Please design the shield that closes a servomotor's rear end, carries the rear bearing and houses the resolver. Zero is the housing's rear face on the axis; z runs rearward, x right seen from the rear, y up.

- Housing: 192 square with the corners cut to leave flats of 148, bore 170 x 10 deep, M8 threads at 45° on a 215 circle, 4 mm dowel at y −90.5.
- Bearing 72 x 19, z −22 to −3, must slide; a spring fills the last 3. It carries 0.7 kN radially.
- Resolver: pilot 50, flange seat at z 12, three M3 clamps at radius 32.
- Sensor lead at radius 72, 45°. Socket pegs, 3 mm, at (−32, 58) and (66, −8).
- Signal socket on top: seat at y 94, centre x 29, z 24, M3 screws 19.8 apart, 14 mm hole.
- Cover at z 40: M5 at radius 92.5, 45°; M6 at (−38, 85) and (−14, 85). The M6 also hold the lifting bracket, which stands on the cover at z 50 and bears on it up to 13.5 above them; its eye, at x −38 and z 78, takes about half of the motor's 45 kg.

Cooling air passes outside, so stay within 97 of the axis at the sides. Spray must stay out. Yearly need: 1,500.

A deep room on one side and a bearing hub on the other suit a casting that opens in two halves. At 1,500 a year a gravity die pays, in A356, with 1.5 mm left on the machined faces. The drum tapers by 1° outside and the room by 2°.

The hub reaches 23 forward with 8 mm of wall round the bearing. There 0.7 kN on 72 × 19 is only 0.5 MPa. The seat is bored 72.01 so the ring can slide, and a groove takes an O-ring that keeps it from creeping. The bore steps in to 50 at z 0, which makes the spring's shoulder and the resolver's pilot.

A 7 mm web carries the hub. The resolver's room has a radius of 83 but a flat top at 75, which leaves metal for the signal socket's threads and the two M6. In a straight lift the eye's 0.22 kN acts 28 behind the bracket's foot and tips the bracket about the top of its flat, 13.5 above the M6. That pulls them with 0.22 × 28 / 13.5 = 0.46 kN in all, little for a thread 14 deep even if the one under the eye takes the whole. A rebate round the room, 1.6 deep, lets a 2 mm gasket squeeze by a fifth before metal meets metal. The spigot has its own O-ring groove.

CAD program (FreeCAD, mm):

```python
"""Rear shield."""

import math
import FreeCAD as App
import Part
from FreeCAD import Vector

SEAT_PLAY = 0.01  # H6 bearing seats
REGISTER_PLAY = 0.07  # shield spigots
PITCH = {3: 0.5, 4: 0.7, 5: 0.8, 6: 1.0, 8: 1.25, 12: 1.75}
CLEAR = {3: 3.4, 4: 4.5, 5: 5.5, 6: 6.6, 8: 9.0}
EDGE = 0.5  # lead-in chamfers
STOCK = 1.5  # on the castings' machined faces
DRAFT, CAST_FILLET = 2, 2
FRAME = 192
BODY_FLAT = 74
BOLT_CIRCLE = 215
FRONT_L = 75
REAR_REGISTER_D = 170
REGISTER_L = 8
REGISTER_WALL = 4.5
GROOVE_W = 2.8
GROOVE_DEPTH = 1.5
GROOVE_Z = 2.5
DOWEL_D, DOWEL_L, DOWEL_Y = 4, 12, -90.5
HOUSING_L = 245
SENSOR_ANGLE = 45
REAR_BEARING = (30, 72, 19)  # 6306
SPRING_L = 3
CREEP_GROOVE_DEPTH = 1.7
REAR_L, REAR_FLANGE_T, REAR_WEB, REAR_SEAT_Z = 40, 12, 7, 11
DRUM, DRUM_FLAT, DRUM_CORNER, ROOM_R, ROOM_TOP, ROOM_CORNER = 191, 44, 6, 83, 75, 10
REAR_HUB_D, REAR_HUB_L = 88, 23
RESOLVER_BOSS_D, RESOLVER_Z = 78, 12
RESOLVER_PILOT = 50
CLAMP_R = 32
SENSOR_HOLE_D = 8
SENSOR_HOLE_R = 72
SIGNAL_X, SIGNAL_Z, SIGNAL_PAD_Y, SIGNAL_PAD, SIGNAL_PAD_R = 29, 24, 94, 29, 4.5
COVER_SCREW_R = 92.5
CORNER_SPOT_D, COVER_TAP, BRACKET_TAP, SMALL_TAP = 15, 12, 14, 8
REBATE_DEPTH = 1.6
REBATE_W = 3.8
BRACKET_XS = (-38, -14)
BRACKET_Y = 85
PLUG_PITCH = 19.8
PLUG_HOLE = 14
RESOLVER_PAIR_AT = (-32, 58)
SENSOR_PAIR_AT = (66, -8)
PEG_D = 3
PEG_L = 3.5
HALF = FRAME / 2
DOWEL_CLEAR = DOWEL_D + 0.2
DOWEL_DEPTH = DOWEL_L / 2
CORNER_XY = BOLT_CIRCLE / 2 / math.sqrt(2)
REAR_Z = FRONT_L + HOUSING_L
CREEP_RING_Z = -SPRING_L - REAR_BEARING[2] / 2


def polar(r, degrees):
    return r * math.cos(math.radians(degrees)), r * math.sin(math.radians(degrees))


def grid(dx, dy, x=0.0, y=0.0):
    """Four places, dx by dy apart, about x, y."""
    return [(x + i * dx / 2, y + j * dy / 2) for i, j in ((1, 1), (-1, 1), (-1, -1), (1, -1))]


CORNERS = grid(2 * CORNER_XY, 2 * CORNER_XY)
COVER_HOLES = [polar(COVER_SCREW_R, 45 + 90 * k) for k in range(4)]
CLAMP_HOLES = [polar(CLAMP_R, 30 + 120 * k) for k in range(3)]
BRACKET_HOLES = [(x, BRACKET_Y) for x in BRACKET_XS]
SENSOR_HOLE = polar(SENSOR_HOLE_R, SENSOR_ANGLE)
SIGNAL_HOLES = grid(PLUG_PITCH, PLUG_PITCH, SIGNAL_X, REAR_Z + SIGNAL_Z)


def outline(points, radii):
    """The edges of a closed polygon, with an arc at each corner that has a radius."""
    n = len(points)
    corners = []
    for i, (p, r) in enumerate(zip(points, radii)):
        if not r:
            corners.append((p,))
            continue
        u = (points[i - 1] - p).normalize()
        v = (points[(i + 1) % n] - p).normalize()
        half = u.getAngle(v) / 2
        reach = r / math.tan(half)
        middle = p + (u + v).normalize() * (r / math.sin(half) - r)
        corners.append((p + u * reach, middle, p + v * reach))
    edges = []
    for i, corner in enumerate(corners):
        if len(corner) == 3:
            edges.append(Part.Arc(*corner).toShape())
        edges.append(Part.makeLine(corner[-1], corners[(i + 1) % n][0]))
    return edges


def drafted(low, high):
    """A solid between two outlines whose edges pair up, with flat and conical sides."""
    faces = [Part.Face(Part.Wire(low)), Part.Face(Part.Wire(high))]
    for a, b in zip(low, high):
        a0, a1 = a.valueAt(a.FirstParameter), a.valueAt(a.LastParameter)
        b0, b1 = b.valueAt(b.FirstParameter), b.valueAt(b.LastParameter)
        if isinstance(a.Curve, Part.Circle):
            angle = math.degrees(a.LastParameter - a.FirstParameter)
            faces.append(Part.makeLine(a0, b0).revolve(a.Curve.Center, a.Curve.Axis, angle))
        else:
            faces.append(Part.Face(Part.makePolygon([a0, a1, b1, b0, a0])))
    shell = Part.makeShell(faces)
    shell.sewShape()
    return Part.makeSolid(shell)


def octagon_points(across, flat):
    h = across / 2
    return [(h, flat), (flat, h), (-flat, h), (-h, flat), (-h, -flat), (-flat, -h), (flat, -h), (h, -flat)]


def octagon(across, flat, z=0.0, r=0.0):
    return outline([Vector(x, y, z) for x, y in octagon_points(across, flat)], [r] * 8)


def octagon_block(across, flat, z, r, height, degrees=1):
    """A rounded octagon that narrows upward from z."""
    d = lean(height, degrees)
    return drafted(octagon(across, flat, z, r), octagon(across - 2 * d, flat - d * (math.sqrt(2) - 1), z + height, r - d))


def turned(*points):
    """A half section revolved about z, from (r, z) or (r, z, corner radius)."""
    edges = outline([Vector(p[0], 0, p[1]) for p in points], [p[2] if len(p) == 3 else 0 for p in points])
    return Part.Face(Part.Wire(edges)).revolve(Vector(0, 0, 0), Vector(0, 0, 1), 360)


def lean(depth, degrees=DRAFT):
    return depth * math.tan(math.radians(degrees))


def drill_depth(m, depth):
    return depth + 3 * PITCH[m]


def drilled(d, depth, mouth=()):
    """A blind hole from z = 0 downward, with the point of a 140 degree drill."""
    return turned((0, 0), *(mouth or [(d / 2, 0)]), (d / 2, -depth), (0, -depth - lean(d / 2, 20)))


def tapped(m, depth):
    core = round(m - PITCH[m], 1)
    return drilled(core, drill_depth(m, depth), [(m / 2, 0), (m / 2, -depth), (core / 2, -depth)])


def facing(x, y, z, way):
    return App.Placement(Vector(x, y, z), App.Rotation(Vector(0, 0, 1), way)).toMatrix()


UP = Vector(0, 1, 0)
FORE = Vector(0, 0, -1)


def register_profile(d, z, way):
    """A spigot from its root at z to its tip, with the O-ring's groove."""
    r, g = (d - REGISTER_PLAY) / 2, d / 2 - GROOVE_DEPTH
    steps = [(r, 0), (r, GROOVE_Z), (g, GROOVE_Z), (g, GROOVE_Z + GROOVE_W), (r, GROOVE_Z + GROOVE_W), (r, REGISTER_L - EDGE), (r - EDGE, REGISTER_L)]
    return [(a, z + way * b) for a, b in steps]


SWING_R = 125  # clear of every corner


def resolver_room(z=0.0, wider=0.0):
    """The edges of a circle with a flat at +y and rounded corners."""
    r, flat, corner = ROOM_R + wider, ROOM_TOP + wider, ROOM_CORNER + wider
    cy = flat - corner
    cx = math.sqrt((r - corner) ** 2 - cy ** 2)
    angle = math.degrees(math.atan2(cy, cx))
    mx, my = polar(corner, (90 + angle) / 2)
    tx, ty = polar(r, angle)
    return [
        Part.makeLine(Vector(-cx, flat, z), Vector(cx, flat, z)),
        Part.Arc(Vector(cx, flat, z), Vector(cx + mx, cy + my, z), Vector(tx, ty, z)).toShape(),
        Part.Arc(Vector(tx, ty, z), Vector(0, -r, z), Vector(-tx, ty, z)).toShape(),
        Part.Arc(Vector(-tx, ty, z), Vector(-cx - mx, cy + my, z), Vector(-cx, flat, z)).toShape(),
    ]


def rear_shield_casting():
    end, tip, hub = REAR_L + STOCK, -REGISTER_L - STOCK, -REAR_HUB_L - STOCK
    ring, seat, core = REAR_REGISTER_D / 2, REAR_BEARING[1] / 2 - STOCK, RESOLVER_PILOT / 2 - STOCK
    p = octagon_block(FRAME + 0.4, BODY_FLAT, -STOCK, 2, REAR_FLANGE_T + STOCK)
    p = p.fuse(octagon_block(DRUM, DRUM_FLAT, REAR_FLANGE_T, DRUM_CORNER, end - REAR_FLANGE_T))
    root = [e for e in p.Edges
            if abs(e.CenterOfMass.z - REAR_FLANGE_T) < 0.1 and e.Length > DRUM_FLAT
            and abs(abs(e.CenterOfMass.x) - abs(e.CenterOfMass.y)) < 1]
    p = p.makeFillet(CAST_FILLET, root)
    p = p.cut(drafted(resolver_room(end), resolver_room(REAR_WEB, -lean(end - REAR_WEB))))
    floor = [e for e in p.Edges if e.BoundBox.ZMin > REAR_WEB - 0.1 and e.BoundBox.ZMax < REAR_WEB + 0.1]
    p = p.makeFillet(3, floor)
    # spigot, bearing hub and resolver boss
    p = p.fuse(turned((HALF - 1, 0), (HALF - 1, -STOCK), (ring + STOCK + 0.3, -STOCK, 1.5), (ring + STOCK, tip), (0, tip), (0, 0)))
    p = p.cut(turned((ring - REGISTER_WALL, tip), (ring - REGISTER_WALL - 0.4, 0, 3), (0, 0), (0, tip)))
    boss = RESOLVER_BOSS_D / 2
    p = p.fuse(turned((seat, hub), (REAR_HUB_D / 2, hub), (REAR_HUB_D / 2 + 1, 0, 4), (REAR_HUB_D / 2 + 6, 0), (REAR_HUB_D / 2 + 6, REAR_WEB), (boss + 0.3, REAR_WEB, 3), (boss, RESOLVER_Z + STOCK), (0, RESOLVER_Z + STOCK), (0, hub)))
    p = p.cut(turned((0, hub), (seat, hub), (seat - 0.8, -STOCK, 2), (core - 0.6, -STOCK), (core, RESOLVER_Z + STOCK), (0, RESOLVER_Z + STOCK)))
    return p.removeSplitter()


def rear_bore_profile():
    """From the hub's front face rearward: sliding bearing seat, spring shoulder, resolver pilot."""
    r, pilot = (REAR_BEARING[1] + SEAT_PLAY) / 2, RESOLVER_PILOT / 2 + 0.01
    return [(r + EDGE, -REAR_HUB_L), (r, EDGE - REAR_HUB_L), (r, 0), (pilot, 0), (pilot, RESOLVER_Z - EDGE), (pilot + EDGE, RESOLVER_Z)]


top, ring = REAR_L + 5, REAR_REGISTER_D / 2 - REGISTER_WALL - 2
p = rear_shield_casting()
p = p.cut(turned((SWING_R, 0), *register_profile(REAR_REGISTER_D, 0, -1), (ring, -REGISTER_L), (ring, -REAR_HUB_L), *rear_bore_profile(), (RESOLVER_BOSS_D / 2 + 3, RESOLVER_Z), (RESOLVER_BOSS_D / 2 + 3, REAR_L),
                 (SWING_R, REAR_L), (SWING_R, top), (0, top), (0, -REAR_HUB_L - 5), (SWING_R, -REAR_HUB_L - 5)))
p = p.cut(Part.makeCylinder(REAR_BEARING[1] / 2 + CREEP_GROOVE_DEPTH, GROOVE_W, Vector(0, 0, CREEP_RING_Z - GROOVE_W / 2)))
for x, y in CORNERS:
    p = p.cut(Part.makeCylinder(CLEAR[8] / 2, REAR_FLANGE_T + 1, Vector(x, y, -1)))
    p = p.cut(Part.makeCylinder(CORNER_SPOT_D / 2, top - REAR_SEAT_Z, Vector(x, y, REAR_SEAT_Z)))
p = p.cut(Part.Face(Part.Wire(resolver_room(REAR_L, REBATE_W))).extrude(Vector(0, 0, -REBATE_DEPTH)))
p = p.cut(Part.makeCylinder(SENSOR_HOLE_D / 2, REAR_WEB + 2, Vector(*SENSOR_HOLE, -1)))
for x, y in (RESOLVER_PAIR_AT, SENSOR_PAIR_AT):
    p = p.cut(drilled(PEG_D, PEG_L + 1).translated(Vector(x, y, REAR_WEB)))
for places, z, m, depth in ((COVER_HOLES, REAR_L, 5, COVER_TAP), (BRACKET_HOLES, REAR_L, 6, BRACKET_TAP), (CLAMP_HOLES, RESOLVER_Z, 3, SMALL_TAP)):
    for x, y in places:
        p = p.cut(tapped(m, depth).translated(Vector(x, y, z)))
p = p.cut(drilled(DOWEL_CLEAR, DOWEL_DEPTH + 1).transformed(facing(0, DOWEL_Y, 0, FORE)))
# the signal connector's pad
pad = Part.makeBox(SIGNAL_PAD, 5, SIGNAL_PAD, Vector(SIGNAL_X - SIGNAL_PAD / 2, SIGNAL_PAD_Y, SIGNAL_Z - SIGNAL_PAD / 2))
pad = pad.makeFillet(SIGNAL_PAD_R, [e for e in pad.Edges if e.BoundBox.YLength > 4])
p = p.cut(pad)
p = p.cut(Part.makeCylinder(PLUG_HOLE / 2, 25, Vector(SIGNAL_X, SIGNAL_PAD_Y, SIGNAL_Z), Vector(0, -1, 0)))
for x, z in SIGNAL_HOLES:
    p = p.cut(tapped(3, SMALL_TAP).transformed(facing(x, SIGNAL_PAD_Y, z - REAR_Z, UP)))

result = p.removeSplitter()
Part.show(result)
```
